- Closes the cable chamber on the side of a welding robot's elbow and holds the end of the cable conduit.
- Datum: the housing's joint face is x = 0, with the cover on the −x side; y and z from the elbow axis.
- Joint face: rounded outline, y −252 to −68, z 96 to 262.
- M5 threads in the housing at (y, z) = (−244, 216), (−244, 176), (−106, 224), (−84, 178), (−160, 118).
- Conduit fitting: M32 × 1.5, 9 mm of thread, seat at (−70, −98, 126), pointing along (−5, 7, −6).
- Inside: nine leads of 4 to 7 mm and a 6 mm gas hose turn from the fitting towards the housing, on radii of 13 to 23 mm. A plug on the joint face stands 19 mm high.
- The conduit tugs at the cover as the elbow swings. Spatter, dust and knocks from workpieces.
- 120 a year; removed whenever the wiring is serviced.

A slanting thread in a deep, rounded shell is awkward in sheet metal. At 120 a year a sand casting in A356, on one core, gives both in one piece.

The shell is 104 mm deep, so that the leads and the hose can turn behind the fitting. Its wall is 5 mm, with 4° of draft, and a 44 mm radius round the outer edge leaves no corner to catch on work. At the conduit the wall is 7 mm, which gives the M32 thread between four and five turns; a 50 mm facing seats the fitting square to its slanting axis.

Screws through the full depth would be over 100 mm long. Instead their heads sit 50 mm above the joint, in 12 mm notches open to the side, where a straight key reaches them. Each has a boss inside, which tapers from 22 mm across to 15 mm at the joint. Five M5 × 60 screws hold the cover.

The draft brings the outside in by 3.7 mm where the heads seat, too close to three of them: a plain side would leave the holes at (−244, 216) and (−244, 176) 0.9 mm of wall on the outside and the one at (−106, 224) 1.1 mm, and the heads would overhang the edge by up to 0.7 mm. So each of the three has a pad on the outside, from the joint up to the head, 15 mm across at the joint and 12 mm at the head; that leaves 3 mm beside the hole.

The model, in CadQuery:

```python
"""Elbow cover."""

import math
import cadquery as cq

STOCK = 3  # on cast faces that are machined
CLEARANCE = {2: 2.4, 3: 3.4, 4: 4.5, 5: 5.5, 6: 6.6, 8: 9, 10: 11, 12: 13.5}


def arcs(circles, inset=0):
    """An outline drawn anticlockwise round circles (u, v, r) and their tangents. Gives centre, radius, start and end angle of each arc."""
    circles = [(u, v, r - inset) for u, v, r in circles]
    normals = [math.atan2(b[1] - a[1], b[0] - a[0]) - math.acos((a[2] - b[2]) / math.dist(a[:2], b[:2])) for a, b in zip(circles, circles[1:] + circles[:1])]
    return [((u, v), r, a, a + (b - a) % math.tau) for (u, v, r), a, b in zip(circles, normals[-1:] + normals, normals)]


def outline(circles, x, inset=0):
    """The wire of such an outline, across the x axis."""
    wire = cq.Workplane("YZ", origin=(x, 0, 0))
    for i, ((u, v), r, a, b) in enumerate(arcs(circles, inset)):
        start, middle, end = [(u + r * math.cos(t), v + r * math.sin(t)) for t in (a, (a + b) / 2, b)]
        wire = wire.lineTo(*start) if i else wire.moveTo(*start)
        wire = wire.threePointArc(middle, end)
    return wire.close().val()


def slab(circles, x, height, draft, edge, inset=0):
    """An outline drawn out towards -x, with draft and a rounded far edge."""
    far = inset + height * math.tan(math.radians(draft))
    block = cq.Solid.makeLoft([outline(circles, x, inset), outline(circles, x - height, far)], True)
    return cq.Workplane(obj=block).faces("<X").edges().fillet(edge)


def peg(radius, at, height, draft, way):
    """A round boss with draft."""
    far = radius - height * math.tan(math.radians(draft))
    return cq.Solid.makeCone(radius, far, height, cq.Vector(*at), cq.Vector(way, 0, 0))


def beyond(plane, offset=0):
    """All that lies outside a plane."""
    return cq.Workplane(plane).workplane(offset=offset).rect(600, 600).extrude(300)


BULGE, BULGE_FACE, BULGE_DEEP = [(-124, 152, 56), (-150, 208, 54), (-198, 208, 54), (-198, 184, 54)], -78, 104
BULGE_WALL, BULGE_EDGE, BULGE_DRAFT = 5, 44, 4
BULGE_SCREW_AT, BULGE_SCREW_SEAT = [(-244, 216), (-244, 176), (-106, 224), (-84, 178), (-160, 118)], 50
BULGE_SCREW = 5
CONDUIT_WAY, CONDUIT_AT = (-5, 7, -6), (-148, -98, 126)
BULGE_NOTCH = 12
FITTING_THREAD = 32
CONDUIT_SEAT = cq.Plane(origin=(CONDUIT_AT[0] - BULGE_FACE, CONDUIT_AT[1], CONDUIT_AT[2]), normal=CONDUIT_WAY)


def bulge_blank():
    blank = slab(BULGE, STOCK, BULGE_DEEP + STOCK, BULGE_DRAFT, BULGE_EDGE)
    for y, z in BULGE_SCREW_AT[:3]:  # pads outside the three screws that the draft comes too close to; the notches cut them level with the heads' seats
        blank = blank.union(peg(7.8, (STOCK, y, z), BULGE_SCREW_SEAT + 2 * STOCK, 2, -1))
    return blank.cut(beyond(CONDUIT_SEAT, 2))


def bulge_room():
    room = slab(BULGE, STOCK, BULGE_DEEP + STOCK - BULGE_WALL, BULGE_DRAFT, BULGE_EDGE - BULGE_WALL, BULGE_WALL)
    room = room.cut(beyond(CONDUIT_SEAT, -7))
    for y, z in BULGE_SCREW_AT:
        room = room.cut(peg(11, (-BULGE_DEEP, y, z), BULGE_DEEP + 2 * STOCK, 2, 1))
    return room


def notch(y, z, circles, wide):
    """The recess for a screw's head in a cover, open to its nearest edge."""

    def reach(t):
        return max((u - y) * math.cos(t) + (v - z) * math.sin(t) + r for u, v, r in circles)

    ways = [start for _, _, start, _ in arcs(circles)] + [math.atan2(z - v, y - u) for u, v, _ in circles]
    way = min(ways, key=reach)
    length = reach(way) + wide
    return (
        cq.Workplane("YZ", origin=(-BULGE_SCREW_SEAT, y, z))
        .transformed(rotate=(0, 0, math.degrees(way)))
        .center(length / 2, 0)
        .slot2D(length + wide, wide)
        .extrude(-BULGE_DEEP)
    )


FITTING_SEAT = 50

cover = bulge_blank().cut(bulge_room()).cut(beyond(cq.Plane.named("YZ")))
for y, z in BULGE_SCREW_AT:
    cover = cover.cut(notch(y, z, BULGE, BULGE_NOTCH))
cover = cover.cut(cq.Workplane("YZ").pushPoints(BULGE_SCREW_AT).circle(CLEARANCE[BULGE_SCREW] / 2).extrude(-BULGE_SCREW_SEAT))
cover = cover.cut(cq.Workplane(CONDUIT_SEAT).circle(FITTING_SEAT / 2).extrude(4))
cover = cover.cut(cq.Workplane(CONDUIT_SEAT).workplane(offset=-12).circle(FITTING_THREAD / 2).extrude(12))

result = cover
```
